- Holds the upright stem of a swinging support arm against the side of a tile cutter's base, and gives it enough friction to stay where it is put.
- Stem: steel rod, 8 mm across, touching the painted wall. It is straight from 5 to 19 mm above the floor; below that comes a larger head, above it a bend.
- Wall: flat and upright over that height. It has two M4 threads, 12 mm above the floor and 15 mm to each side of the stem's axis.
- The arm's own weight turns it with 0.37 Nm when the cutter is carried on its side. The clip should resist clearly more, yet a hand must swing the arm easily.
- It must keep its grip as the paint wears.
- Water and grit.
- Two to a machine, 40,000 a year.

Friction that lasts needs a spring, because a rigid clamp goes loose as soon as the paint wears. The clip is a strap of hard 301 stainless strip, 0.8 mm thick, which also stands the water.

Its flanks slope at 70 degrees and touch the rod on both sides. As formed, they are 0.35 mm too shallow for the rod. Two M4 screws seat the ears on the wall and draw the strap that far, which wedges the flanks apart and presses the rod on the wall. The crown clears the rod by about 1 mm, so only the flanks bear. I estimate 1.1 Nm of friction, three times the arm's own moment; it has to be tested, and so does the loss when the paint wears through.

Hard strip cracks in tight bends, so the inner radii are 3.2 mm, four thicknesses. The strap is 14 mm high and uses the stem's whole straight length. It is stamped flat, with 4.5 mm holes and rounded ends, and then formed.

The part in CadQuery (millimetres):

```python
"""Arm clip. Its ears lie on z = 0, and the rod runs along y between its sloping flanks."""

from math import cos, radians, tan
import cadquery as cq

M4_HOLE = 4.5
ROD_D = 8
CLIP_T, CLIP_H, CLIP_L, CLIP_PITCH, CLIP_END_R, CLIP_R, CLIP_ANGLE = 0.8, 14, 40, 30, 5, 3.2, 70
CLIP_DRAW = 0.35  # the screws draw the spring strap so far onto the rod, which spreads its flanks; it is drawn unsprung
CLIP_APEX = ROD_D / 2 * (1 + 1 / cos(radians(CLIP_ANGLE))) - CLIP_DRAW


def slope(height, angle):
    return height * tan(radians(angle))


outer = CLIP_APEX + CLIP_T / cos(radians(CLIP_ANGLE))
inner_x = slope(CLIP_APEX, 90 - CLIP_ANGLE)
outer_x = slope(outer - CLIP_T, 90 - CLIP_ANGLE)

strap = cq.Sketch().polygon(
    [
        (-CLIP_L / 2, 0),
        (-inner_x, 0),
        (0, CLIP_APEX),
        (inner_x, 0),
        (CLIP_L / 2, 0),
        (CLIP_L / 2, CLIP_T),
        (outer_x, CLIP_T),
        (0, outer),
        (-outer_x, CLIP_T),
        (-CLIP_L / 2, CLIP_T),
        (-CLIP_L / 2, 0),
    ]
)
for z, r in ((0, CLIP_R + CLIP_T), (CLIP_T, CLIP_R), (CLIP_APEX, CLIP_R), (outer, CLIP_R + CLIP_T)):
    corners = cq.selectors.BoxSelector((-ROD_D, z - 0.01, -1), (ROD_D, z + 0.01, 1))
    strap = strap.reset().vertices(corners).fillet(r)
strap.reset()

clip = (
    cq.Workplane("XZ")
    .placeSketch(strap)
    .extrude(CLIP_H / 2, both=True)
    .edges("|Z")
    .fillet(CLIP_END_R)
    .copyWorkplane(cq.Workplane("XY"))
    .rarray(CLIP_PITCH, 1, 2, 1)
    .circle(M4_HOLE / 2)
    .cutThruAll()
)

result = clip
```
